- Ties one inner corner of an etcher's steel base frame to a floor anchor, in case its turbopump seizes.
- Datum: the upright corner, against a post, where cross sill and side sill meet at 90 degrees. Weld seams run up it.
- Sills: S235 tube, 80 mm high, wall 1.5 mm, underside 32 mm above the floor.
- Anchor: upright M12 stud with a nut above and below, 18 mm across flats. It may stand at most 20 mm from the side sill, which keeps the studs 540 mm apart across the unit.
- At the front corners a foot plate reaches 20 mm inward from the cross sill, just below the sills. The lower nut must clear it.
- A drip tray's supports begin 60 mm above the floor; stay below them.
- Load: 12 kN m / 0.54 m / 2 = 11 kN per stud, up or down.
- 120 a year.

A flat triangle holds the stud from both sills, reaching 90 mm along the cross sill and 120 mm along the side sill.

The 13.5 mm hole lies 20 mm from the side sill and 34 mm from the cross sill. That is within 2 mm of the centroid of the two welds, so they share the pull almost evenly: 11,000 N / 200 mm = 55 N per mm of weld, or 37 MPa in the sill's 1.5 mm wall. There the lower nut also clears the foot plate.

The plate is 10 mm thick. The sills' thin walls hold its edges only as hinges would, so it bends along the line from the inner corner through the hole, 39.4 mm away. The moment there is 11,000 x 20 x 34 / 39.4 = 190,000 N mm. Less the hole, that line has 65 mm of plate, so the bending stress is 190,000 / (65 x 10² / 6) = 175 MPa. At 6 mm it would be 487 MPa, and S235 yields at 235 MPa.

The inner corner is cut off by 5 mm to clear the seams at the post. Outline and hole are laser-cut; S235 welds well to the sills.

The part in build123d (millimetres):

```python
"""Anchor gusset."""

from build123d import *

GUSSET = (90, 120, 10)
GUSSET_TIP = 5
ANCHOR_AT = (20, 34)
ANCHOR_D = 12
CLEARANCE = {3: 3.4, 4: 4.5, 5: 5.5, 6: 6.6, 8: 9, 10: 11, 12: 13.5}
CUT = Mode.SUBTRACT


def level(z):
    return Pos(0, 0, z)


def disc(d, z0, z1, at=((0, 0),), mode=Mode.ADD):
    """Cylinders from z0 to z1 at each point or place."""
    with Locations(*[(p if isinstance(p, Location) else Pos(*p)) * level((z0 + z1) / 2) for p in at]):
        Cylinder(d / 2, abs(z1 - z0), mode=mode)


def bore(d, z0, z1, at=((0, 0),)):
    disc(d, z0, z1, at, CUT)


def outline(points):
    """A closed outline; a third number rounds that corner."""
    with BuildSketch() as s:
        with BuildLine():
            Polyline(*[p[:2] for p in points], close=True)
        make_face()
        for x, y, r in (p for p in points if len(p) == 3):
            fillet(s.vertices().sort_by_distance((x, y, 0))[0], r)
    return s.sketch


def prism(sketch, start, end, on=Plane.XY, mode=Mode.ADD):
    extrude(on.offset(start) * sketch, end - start, dir=on.z_dir, mode=mode)


along_x, along_y, thick = GUSSET
with BuildPart() as p:
    prism(outline([(GUSSET_TIP, 0), (along_x, 0), (along_x, GUSSET_TIP), (GUSSET_TIP, along_y), (0, along_y), (0, GUSSET_TIP)]), 0, thick)
    bore(CLEARANCE[ANCHOR_D], 0, thick, [ANCHOR_AT])

result = p.part
```
